A stair of three steps, each 300 deep and 165 high, gives access to a machine's platform. Each side needs a rail that the hand can follow.

- Distances run down the stair from the top tread's rear edge, heights from the top tread.
- End posts: the upper one's rear face is at 0, the lower one's front face at 900. Both are upright tubes, 60 across the stair and 30 along it.
- The rail's upper face meets those faces at heights of 920 and 592. That is about 920 above the tread at either end.
- Two more posts of the same section reach its underside at 270 to 300 and 570 to 600.
- Someone may lean on it anywhere with 500 N.
- Ends must be closed and free of edges that catch a sleeve.
- Two per machine, 20 a year.

The two end heights set the slope: 328 down over 900 is 20°. That is flatter than the steps themselves, but it keeps the rail about 920 above the tread at top and bottom.

The rail is S235 tube, 60 × 30 × 2, laid flat. Its 60 width matches the posts, so their sides run flush. Strength is no issue: the longest free piece is about 287, and 500 N × 0.287 / 4 = 36 N m on some 3,400 mm³ gives about 10 N/mm².

The upper face is 900 / cos 20° = 958 long. Each end is cut at half the angle that it makes with its post. At the top the corner is 70°, so the cut is 55° from square; at the bottom it is 110° and the cut is 35°. Rail and post then show equal openings that close each other, without caps. The underside is left plain for the middle posts, which are sawn to the slope.

CAD program (build123d, mm):

```python
"""Handrail. x runs down the slope from the corner at the upper post; the upper face lies at y = 0 and the underside at y = 30; z runs across the stair."""

from math import cos, radians, tan
from build123d import *

def about(size, middle=0):
    return (middle - size / 2, middle + size / 2)


RAILING_WALL = 2
STEP_GOING = 300
HANDRAIL_W, HANDRAIL_H = 30, 60
HANDRAIL_SLOPE = 20
CUT = Mode.SUBTRACT


def rounded_face(plane, outline):
    """A sketch of corners (u, v) or (u, v, radius)."""
    with BuildSketch(plane) as face:
        Polygon([corner[:2] for corner in outline], align=None)
        for u, v, radius in (corner for corner in outline if len(corner) == 3):
            fillet(face.vertices().sort_by_distance((u, v, 0))[0], radius)
    return face.sketch


def prism(axis, outline, span, mode=Mode.ADD):
    """An outline extruded along an axis."""
    plane = {"X": Plane.YZ.offset(min(span)), "Y": Plane.XZ.offset(-max(span)), "Z": Plane.XY.offset(min(span))}[axis]
    extrude(rounded_face(plane, outline), abs(span[1] - span[0]), dir=plane.z_dir, mode=mode)


def oblong(u, v, radius):
    return [(u[0], v[0], radius), (u[1], v[0], radius), (u[1], v[1], radius), (u[0], v[1], radius)]


def box_tube(length, width, height, wall, start=0, end=0):
    """Tube along x, from y = 0 to its width, centred in height. Mitres shorten the side at y = width."""
    with BuildPart() as tube:
        prism("X", oblong((0, width), about(height), 1.5 * wall), (0, length))
        prism("X", oblong((wall, width - wall), about(height - 2 * wall), 0.5 * wall), (0, length), CUT)
        if start or end:
            prism("Z", [(0, 0), (length, 0), (length - width * tan(radians(end)), width), (width * tan(radians(start)), width)], about(height + 2), Mode.INTERSECT)
    return tube.part


length = 3 * STEP_GOING / cos(radians(HANDRAIL_SLOPE))
start = 45 + HANDRAIL_SLOPE / 2
end = 45 - HANDRAIL_SLOPE / 2

result = box_tube(length, HANDRAIL_W, HANDRAIL_H, RAILING_WALL, start, end)
```
